One metal piece must earth our surge protector to its 35 mm rail as the unit snaps on. Yearly need: 100,000.

Coordinates are in mm from the unit's centre line and foot. The rail's lips are 1 thick. One has its edge at x -16 and its upper face at y 6.55; grip it with at least 30 N. The other lip's edge must stop at x 19.3. Between the lips, stay above y 7.8.

Plastic pins, 3.1 in diameter, locate the piece at (0, 11) and (22.5, 11). Copper pins, 1.8 x 1, at (±29.0, 18.4) lean outward by 12 degrees and are soldered to it.

A plastic latch peg fills x 21.05 to 23.95 and y 3.4 to 5.5, its corners rounded to 0.4. Let it move 1.75 outward, stop it there, and carry 95 N from it toward the foot. The space is 1.98 deep. Surge, shield and fault currents pass between both copper pins and the rail.

Everything the piece touches lies in one plane, so it can be a flat stamping 1.5 mm thick with no bends. Phosphor bronze gives spring and conductivity together, and tin makes it solderable.

The grip is a bowed jaw facing a fixed anvil. Their gap is 0.55 mm, so a 1 mm lip opens it by 0.45 mm. The bow runs round a long path, 2.5 mm wide at its back, to spread that bending. I estimate 43 N, to be tested. The force stays within the bronze.

At the other lip a tooth with a chamfered lead stops the edge at x 19.3. An eye in the tooth leaves the peg exactly 1.75 mm of travel. The bridge below the eye is 1.5 x 1.5 mm; at 95 N it bends at about 100 MPa.

Two arms end in forks, 2.1 mm wide inside, round the copper pins. Between arms and anvil the narrowest section is 2.6 x 1.5 = 3.9 mm2.

CAD program (CadQuery, mm):

```python
"""Rail contact."""

from math import cos, radians, sin
import cadquery as cq

PLAY = 0.1
ROOM = 0.2
RAIL_FLOOR = 6.9
RECESS = 35.3
NUB = 0.25
HOOK_X = -16
SHOULDER_X = HOOK_X + RECESS
LATCH_TRAVEL = 1.75
PEG_X, PEG_Y = (21.05, 23.95), (3.4, 5.5)  # the latch peg runs in the eye, which carries it and ends its travel
TIER_OUT, TIER_DOWN, TILT = 6.6, 21.4, 12
MOUTH = (24.6, 79.6)
BAR_DEPTH = (14, 14, 12.2)  # from a well's mouth to the underside of its bar
BAR_T = 1
LEG_X = -4.8
PIN_Y = -7.6
PIN_W = 1.8
CONTACT_T, CONTACT_FOOT, CONTACT_BACK, TOOTH_X, TOOTH_Y = 1.5, 7.9, 14.1, 27.2, 1.8
ANVIL_X = -13
ANVIL_Y = RAIL_FLOOR - NUB - PLAY
JAW_X = -15
JAW_GAP = 0.55
CONTACT_PINS, CONTACT_HOLE = [(0, 11), (22.5, 11)], 3.2
NOTCH_W, TINE_W = PIN_W + 0.3, 1.25


def mirrored(points, about=0):
    return [(2 * about - x, *rest) for x, *rest in reversed(points)]


def on_tier(points, tier):
    return [(x + tier * TIER_OUT, y - tier * TIER_DOWN, *r) for x, y, *r in points]


def at_well(points, tier):
    """Points given outward from a screw's axis and upward from the mouth of its well."""
    c, s = cos(radians(TILT)), sin(radians(TILT))
    return on_tier([(MOUTH[0] + a * c + b * s, MOUTH[1] - a * s + b * c, *r) for a, b, *r in points], tier)


def at_bar(points, tier):
    """The same, upward from the underside of the bar."""
    return at_well([(a, b - BAR_DEPTH[tier], *r) for a, b, *r in points], tier)


def box(x0, y0, x1, y1, *r):
    return [(x0, y0, *r), (x1, y0, *r), (x1, y1, *r), (x0, y1, *r)]


TINE = [(LEG_X + BAR_T / 2, NOTCH_W / 2 + TINE_W, 0.5), (LEG_X + BAR_T / 2, NOTCH_W / 2, 0.5), (LEG_X - BAR_T / 2 - ROOM, NOTCH_W / 2, 0.3)]
ARM = at_bar([*[(x, PIN_Y - y, r) for x, y, r in TINE], *[(x, PIN_Y + y, r) for x, y, r in TINE[::-1]], (-10, PIN_Y + TINE[0][1], 3)], 2)
JAW = [(-17.5, 12.8, 0.6), (-27, 12.8, 4.5), (-27, 2.7, 4.5), (-13.3, 3.3), (-13.3, ANVIL_Y - JAW_GAP - 0.85), (JAW_X, ANVIL_Y - JAW_GAP + 0.15),
       (-17, 4.5), (-24.5, 5, 2.6), (-24.5, 10.6, 2.6), (-17.5, 11.4, 1), (-17.5, CONTACT_FOOT)]
CONTACT = [*JAW, (ANVIL_X - 1.2, CONTACT_FOOT), (ANVIL_X, ANVIL_Y - 0.75), (ANVIL_X + 1.2, CONTACT_FOOT),
           (SHOULDER_X, CONTACT_FOOT), (SHOULDER_X, TOOTH_Y + 1.5), (SHOULDER_X + 1, TOOTH_Y), (TOOTH_X, TOOTH_Y), (TOOTH_X, 16.4), *ARM,
           (20.5, CONTACT_BACK), (-13, CONTACT_BACK), (-15, 16.7), (-19.5, 16.7), *mirrored(ARM), (-25.5, 16.4), (-23, CONTACT_BACK),
           (-17.5, CONTACT_BACK, 0.6)]
CONTACT_EYE = box(PEG_X[0] - PLAY, PEG_Y[0] - PLAY, PEG_X[1] + LATCH_TRAVEL, PEG_Y[1] + ROOM, 0.4)


def profile(points, radius=0):
    """A sketch on the XY plane; corners without a radius of their own take the one given."""
    corners = [p[:2] for p in points]
    sketch = cq.Sketch().polygon([*corners, corners[0]])
    for x, y, *own in points:
        if r := own[0] if own else radius:
            sketch = sketch.vertices(cq.selectors.NearestToPointSelector((x, y, 0))).fillet(r).reset()
    return sketch


eye = cq.Workplane("XY").placeSketch(profile(CONTACT_EYE)).extrude(CONTACT_T)

contact = (
    cq.Workplane("XY")
    .placeSketch(profile(CONTACT, CONTACT_T / 2))
    .extrude(CONTACT_T)
    .cut(eye)
    .pushPoints(CONTACT_PINS)
    .circle(CONTACT_HOLE / 2)
    .cutBlind(CONTACT_T)
)

result = contact
```
